- Carries a spin coater's round lid and swings it open. 120 a year.
- Datum: the lid's axis and the yoke's underside; x toward the hinge.
- Lid: 298 across, with a 259 mm window that must stay in view. It hangs on three M5 × 0.8 screws, threaded into the yoke at radius 139.5, at 0° and ±90°. At the highest setting, the fittings in its middle rise 2.6 mm above the datum.
- Hinge: axis at x = 165, 13.5 mm below. Two lugs, 25 × 10 mm, with outer faces 64 apart, each take two M4 screws at x = 165 ± 7.5, y = ±27. Between them stands a fixed block, 41 wide and 20 thick, with a round top about the axis.
- Two 13 mm rest posts at radius 162, ±90°, on M4 screws.
- Lifting takes 3.1 N m, with at most 25 N of hand force.
- Must open at least 105° and stop on the block; a push there gives 16 N m.
- Solvent vapour.

The window and the fittings under it rule out a full plate. What is left is half a ring, 260 inside and 298 outside, on the hinge side, with a 64 mm tail for the lugs and a 15 mm bar at each end for the posts. One bar runs on to 193 mm as the lever. It lies 165 mm from the hinge axis, so lifting takes 3.1 / 0.165 = 19 N.

Aluminium 7 mm thick gives the M5 screws almost nine turns of thread and keeps the moving weight low. The outline is laser cut, then milled and anodised.

With a flat underside the tail would meet the block at 104°. A rebate 3.5 deep and 43 wide lets it swing to 115°. The stop then takes 16 N m over 18.6 mm, about 860 N, up to 10 mm out on a 43 × 3.5 section: under 100 MPa, well below yield.

Edges are bevelled by 0.3, except at the lugs' seats, which stay square so that the joint closes flush.

The part in build123d (millimetres):

```python
"""Yoke."""

from build123d import *

UP, DOWN = (Align.CENTER, Align.CENTER, Align.MIN), (Align.CENTER, Align.CENTER, Align.MAX)
CLEAR = {3: 3.4, 4: 4.5, 5: 5.5, 6: 6.6}  # ISO 273, medium
SUNK_HEAD = {3: (6.72, 2), 4: (8.96, 2.5), 5: (11.2, 3)}  # ISO 10642: across, key
FINE_EDGE = 0.3
LID_R = 149
YOKE_T = 7
YOKE_BORE_R = 130
YOKE_BAR_W = 15
YOKE_END = 170
LEVER_END = 193
YOKE_CORNER_R = 3.5
ADJUSTER_R = 139.5
ADJUSTER_ANGLES = (-90, 0, 90)
POST_R = 162
ADJUSTER_D = 5
HINGE_R = 165
HINGE_W = 64
LUG_R = 12.5
LUG_T = 10
TAIL_REBATE, TAIL_REBATE_R = (10, 43, 3.5), 4  # under the yoke, between the lugs
LUG_SCREW_PITCH = 15


def holes(places, diameter, depth):
    """Holes that run along -z of each place."""
    with Locations(*places):
        Cylinder(diameter / 2, depth, align=DOWN, mode=Mode.SUBTRACT)


def circle_of(radius, count, z=0, start=0):
    return [Rot(0, 0, start + 360 * k / count) * Pos(radius, 0, z) for k in range(count)]


ADJUSTERS = [Rot(0, 0, angle) * Pos(ADJUSTER_R, 0, 0) for angle in ADJUSTER_ANGLES]
POSTS = circle_of(POST_R, 2, start=-90)
LUGS = [Pos(HINGE_R, 0, 0) * Rot(0, 0, turn) * Pos(0, HINGE_W / 2 - LUG_T, 0) for turn in (0, 180)]
LUG_SCREWS = [Pos(side * LUG_SCREW_PITCH / 2, LUG_T / 2, 0) for side in (-1, 1)]


def tail_rebate():
    with BuildSketch() as outline, Locations((HINGE_R + LUG_R, 0)):
        RectangleRounded(2 * TAIL_REBATE[0], TAIL_REBATE[1], TAIL_REBATE_R)
    return outline.sketch


def yoke_plan():
    with BuildSketch() as plan:
        Circle(LID_R)
        Rectangle(2 * LID_R, 4 * LID_R, align=(Align.MIN, Align.CENTER), mode=Mode.INTERSECT)
        Rectangle(HINGE_R + LUG_R, HINGE_W, align=(Align.MIN, Align.CENTER))
        with Locations((0, -LEVER_END)):
            Rectangle(YOKE_BAR_W, LEVER_END + YOKE_END, align=(Align.CENTER, Align.MIN))
        Circle(YOKE_BORE_R, mode=Mode.SUBTRACT)
        fillet([corner for corner in plan.vertices() if corner.X < HINGE_R and abs(corner.Y) > 1], YOKE_CORNER_R)
    return plan.sketch


with BuildPart() as yoke:
    extrude(yoke_plan(), YOKE_T)
    chamfer(yoke.edges().filter_by(Plane.XY), FINE_EDGE)
    with Locations((HINGE_R, 0)):  # the lugs' seats stay square, so that the joint closes flush
        Box(2 * LUG_R, HINGE_W, FINE_EDGE, align=UP)
    extrude(tail_rebate(), TAIL_REBATE[2], mode=Mode.SUBTRACT)
    holes([place * Pos(0, 0, YOKE_T) for place in ADJUSTERS], ADJUSTER_D, YOKE_T)
    with Locations(*[place * Pos(0, 0, YOKE_T) for place in POSTS + [lug * screw for lug in LUGS for screw in LUG_SCREWS]]):
        CounterSinkHole(CLEAR[4] / 2, SUNK_HEAD[4][0] / 2, counter_sink_angle=90)

result = yoke.part
```
